On top of a bottle cap's air valve, a cover must protect the filter from fingers while letting in 300 ml/min of air. It is fixed for good into a housing of glass-filled polypropylene; counting from the ledge it lands on, the socket is 17.1 mm wide up to 0.9 mm, then flares to a 17.6 mm pilot bore from 1.1 to 1.5 mm. Beneath it, a 13.6 mm rim rises to 1.0 mm and the 13 mm filter on it to 1.2 mm; neither may be touched. An indicator label, 8 mm wide and 13.8 mm long, has to stick on top without blocking the air. The whole should stay within 10 mm above the ledge. Output is 20,000 a year.

A polypropylene lid can be welded straight into the housing, with no screws or glue, and moulds in two plates.

Its plug is 17.5 mm wide. It drops into the pilot bore with 0.05 mm a side, then melts 0.2 mm a side over 0.7 mm until it lands on the ledge; a step round the foot takes up the melt.

The lid is 3.7 mm high with a 1.1 mm top. Inside, it clears the filter by 1.2 mm at the edge and 1.4 mm in the middle, so air can spread over the whole disc.

Two openings, each a circle segment 1.6 mm wide, lie either side of the label and leave 0.6 mm beside it. Together they have about 18 mm², so 300 ml/min enters at only 0.3 m/s. They run along the mould's pull and need no slides. The sprue sits in the middle of the top, where the label covers the cut.

The part in FreeCAD (millimetres):

```python
"""Valve lid."""

import math

import FreeCAD as App
import Part
from FreeCAD import Vector

ROOT_R = 0.4
WELD_BITE = 0.2
TRAP_W, TRAP_H = 0.6, 0.4  # a closed room for the melt
LID_RIM_D = 17.5
LID_D, LID_TOP_D, LID_H, LID_EDGE_R, DOME_R = 16.8, 15.2, 3.7, 0.6, 100
LID_RIM_H, LID_ROOM_D, LID_WALL = 1.3, 14.8, 1.1
VENT_D, VENT_X, VENT_CORNER_R = 12.4, 4.6, 0.3


def revolve(face):
    """A full turn of a half section about the z axis."""
    return face.revolve(Vector(0, 0, 0), Vector(0, 0, 1), 360)


def profile(*corners):
    """A half section through corners (radius, z)."""
    points = [Vector(r, 0, z) for r, z in corners]
    return Part.Face(Part.makePolygon(points + points[:1]))


def dome(rim_r, rim_z, top_r, rise, edge_r):
    """Half section of a cone that stands on rim_z and ends in the lid's dome, raised by rise."""
    radius = DOME_R + rise
    centre = Vector(0, 0, LID_H - DOME_R)
    top = Vector(0, 0, LID_H + rise)
    foot = Vector(0, 0, rim_z)
    rim = Vector(rim_r, 0, rim_z)
    edge = Vector(top_r, 0, centre.z + math.sqrt(radius**2 - top_r**2))

    # The edge's rounding touches the cone and the dome from inside
    up = (edge - rim).normalize()
    inward = Vector(-up.z, 0, up.x)
    start = rim + inward * edge_r
    offset = start - centre
    along = offset.dot(up)
    travel = -along + math.sqrt(along**2 - offset.dot(offset) + (radius - edge_r) ** 2)
    middle = start + up * travel
    cone_end = middle - inward * edge_r
    edge_mid = middle + (edge - middle).normalize() * edge_r
    dome_end = middle + (middle - centre).normalize() * edge_r
    dome_mid = centre + ((dome_end - centre) + (top - centre)).normalize() * radius

    return Part.Face(Part.Wire([
        Part.makeLine(top, foot),
        Part.makeLine(foot, rim),
        Part.makeLine(rim, cone_end),
        Part.Arc(cone_end, edge_mid, dome_end).toShape(),
        Part.Arc(dome_end, dome_mid, top).toShape(),
    ]))


def weld_plug(d, top):
    """Corners of a plug: the foot that lands on the ledge, the melt trap and the wall that is welded."""
    foot = d / 2 - WELD_BITE - TRAP_W
    return (foot, 0), (foot, TRAP_H), (d / 2, TRAP_H), (d / 2, top)


def vent():
    """The air opening on the +x side: a circle's segment with rounded corners."""
    radius = VENT_D / 2
    corner = Vector(VENT_X, math.sqrt(radius**2 - VENT_X**2), 0)
    x = VENT_X + VENT_CORNER_R
    middle = Vector(x, math.sqrt((radius - VENT_CORNER_R) ** 2 - x**2), 0)
    round_end = middle * (radius / (radius - VENT_CORNER_R))
    corner_mid = middle + (corner - middle).normalize() * VENT_CORNER_R
    flat_end = Vector(VENT_X, middle.y, 0)

    def low(p):
        return Vector(p.x, -p.y, 0)

    face = Part.Face(Part.Wire([
        Part.Arc(low(round_end), Vector(radius, 0, 0), round_end).toShape(),
        Part.Arc(round_end, corner_mid, flat_end).toShape(),
        Part.makeLine(flat_end, low(flat_end)),
        Part.Arc(low(flat_end), low(corner_mid), low(round_end)).toShape(),
    ]))
    return face.extrude(Vector(0, 0, LID_H))


lid = revolve(profile((0, 0), *weld_plug(LID_RIM_D, LID_RIM_H), (0, LID_RIM_H)))
lid = lid.fuse(revolve(dome(LID_D / 2, LID_RIM_H, LID_TOP_D / 2, 0, LID_EDGE_R))).removeSplitter()
lid = lid.cut(revolve(dome(LID_ROOM_D / 2, 0, LID_TOP_D / 2 - LID_WALL + ROOT_R, -LID_WALL, ROOT_R)))
# An air opening each side of the indicator
opening = vent()
lid = lid.cut(opening)
lid = lid.cut(opening.rotated(Vector(0, 0, 0), Vector(0, 0, 1), 180))

result = lid
Part.show(result)
```
